The rear piece of a robot joint's gear housing holds the bearing that carries the driven link. Zero is its front face, where it meets a ring 78 mm across; depth runs rearward.

- Crossed roller bearing, 20 × 31 × 5 mm, front face at 12.8 mm. It takes 2.1 N m of tilt, without play.
- A 46 mm retainer clamps the bearing from the front. Its rim ends at 13.2 mm deep; six M2 screws on a 38 mm circle, from -15°, reach 16.5 mm.
- A flexing cup turns inside, sweeping 59 mm across down to 9.7 mm deep.
- The output flange, 26 mm across, leaves at the rear; the link turns at 21.9 mm.
- Six M3 bolts on a 70 mm circle, from 0°, end at 18.4 mm. Their lock nuts are 5.5 mm across flats and 4 mm high, the lower 2.4 mm hexagonal.
- Two 3 mm dowels on that circle, at 30° and 210°, enter 3.4 mm.
- Room temperature, greased. Make 50 a year without moulds.

Without moulds, this is a PETG print, made on its rear face. The bearing seat, lip, retainer recess and dowel holes are machined afterwards in one set-up, because a printed bore would not hold a bearing without play.

The seat is 30.92 mm, a 0.08 mm press on the bearing. Behind it a 1.6 mm lip with a 27 mm opening takes the clamping force and leaves the output flange 0.5 mm all round. The 46.2 mm recess ends at 13.4 mm, 0.2 mm below the retainer's rim, so the screws press on the bearing and not on the plastic.

A 60.8 mm cavity, 11.6 mm deep, clears the cup. Heat-set M2 inserts sit in blind holes that leave 1.4 mm to the rear face. The hexagonal traps, 5.6 mm across flats, stop the nuts from turning, and 4 mm pockets behind them keep the bolt ends inside. The housing is 19.4 mm long, which leaves the link 2.5 mm of clearance.

The model, in CadQuery:

```python
"""Rear housing."""

from math import cos, radians, sin
import cadquery as cq

OUTPUT_BEARING = (20, 31, 5)  # RAU2005, preloaded crossed rollers that carry the link's tilting moment
OUTPUT_LIP_D = 27
M3_CLEAR = 3.4
M2_INSERT_D = 3
LEAD_IN = 0.3
BEARING_PRESS = 0.08
PIN_PLAY = 0.02
HOUSING_D = 78
COVER_L, RING_L, REAR_L = 7.4, 13.2, 19.4
RIM_CHAMFER = 4
CAVITY_D = 60.8
BOLTS, BOLT_CIRCLE = 6, 70
POCKET_W, POCKET_DEPTH = 6.5, 4
NUT_TRAP_AF, NUT_TRAP_DEPTH = 5.6, 2.4
PIN_D = 3
DOWEL_HOLE_DEPTH = 4.2
DOWEL_ANGLES = (150, 330)
REAR_WALL = 7.8
LIP_T = 1.6  # behind the output bearing
RETAINER_D = 46
RETAINER_STEP, RETAINER_PLAY = 0.4, 0.2
RETAINER_GAP = 0.2  # under its rim, so that all the screws' force goes into the bearing's outer ring
RETAINER_SCREWS = 6
RETAINER_CIRCLE = 38
RETAINER_ANGLE, RETAINER_HOLE_DEPTH = 15, 4.6
RING_Y = COVER_L
REAR_Y = RING_Y + RING_L
BACK_Y = REAR_Y + REAR_L
OUTPUT_BEARING_Y = BACK_Y - LIP_T - OUTPUT_BEARING[2]
RECESS_Y = OUTPUT_BEARING_Y + RETAINER_STEP + RETAINER_GAP
OUTPUT_SEAT_D = OUTPUT_BEARING[1] - BEARING_PRESS
RECESS_D = RETAINER_D + RETAINER_PLAY
PIN_SLIP_D = PIN_D + PIN_PLAY


def polar(radius, angle):
    return radius * cos(radians(angle)), radius * sin(radians(angle))


DOWEL_PLACES = [polar(BOLT_CIRCLE / 2, -angle) for angle in DOWEL_ANGLES]


def bolt_pockets():
    """Six U-shaped pockets for the lock nuts and bolt ends, open to the rim."""
    return (
        cq.Workplane("XY", origin=(0, 0, REAR_L - POCKET_DEPTH))
        .polarArray(BOLT_CIRCLE / 2 + POCKET_W, 0, 360, BOLTS)
        .slot2D(3 * POCKET_W, POCKET_W)
        .extrude(POCKET_DEPTH)
    )


floor, recess = REAR_L - REAR_WALL, RECESS_Y - REAR_Y
housing = (
    cq.Workplane("XZ")
    .polyline([
        (CAVITY_D / 2, 0),
        (HOUSING_D / 2, 0),
        (HOUSING_D / 2, REAR_L - RIM_CHAMFER),
        (HOUSING_D / 2 - RIM_CHAMFER, REAR_L),
        # Seat of the RAU2005 bearing, and the lip that its outer ring is clamped against
        (OUTPUT_LIP_D / 2, REAR_L),
        (OUTPUT_LIP_D / 2, REAR_L - LIP_T),
        (OUTPUT_SEAT_D / 2, REAR_L - LIP_T),
        (OUTPUT_SEAT_D / 2, recess + LEAD_IN),
        (OUTPUT_SEAT_D / 2 + LEAD_IN, recess),
        # Recess for the retainer
        (RECESS_D / 2, recess),
        (RECESS_D / 2, floor + LEAD_IN),
        (RECESS_D / 2 + LEAD_IN, floor),
        (CAVITY_D / 2, floor),
    ])
    .close()
    .revolve(360, (0, 0, 0), (0, 1, 0))
    .cut(bolt_pockets())
)

# Nut traps
nut_traps = (
    cq.Workplane("XY", origin=(0, 0, REAR_L - POCKET_DEPTH))
    .transformed(rotate=(0, 0, 30))
    .polarArray(BOLT_CIRCLE / 2, 30, 360, BOLTS, rotate=False)
    .polygon(6, NUT_TRAP_AF / cos(radians(30)))
    .extrude(-NUT_TRAP_DEPTH)
)
bolt_holes = (
    cq.Workplane("XY")
    .polarArray(BOLT_CIRCLE / 2, 0, 360, BOLTS)
    .circle(M3_CLEAR / 2)
    .extrude(REAR_L)
)
# Blind holes for the retainer's inserts
insert_holes = (
    cq.Workplane("XY", origin=(0, 0, recess))
    .polarArray(RETAINER_CIRCLE / 2, -RETAINER_ANGLE, 360, RETAINER_SCREWS)
    .circle(M2_INSERT_D / 2)
    .extrude(RETAINER_HOLE_DEPTH)
)
# Dowel holes
dowel_holes = (
    cq.Workplane("XY")
    .pushPoints(DOWEL_PLACES)
    .circle(PIN_SLIP_D / 2)
    .extrude(DOWEL_HOLE_DEPTH)
)

result = (
    housing.cut(nut_traps)
    .cut(bolt_holes)
    .cut(insert_holes)
    .cut(dowel_holes)
    .faces("<Z")
    .edges(cq.selectors.RadiusNthSelector(0))
    .chamfer(LEAD_IN)
)
```
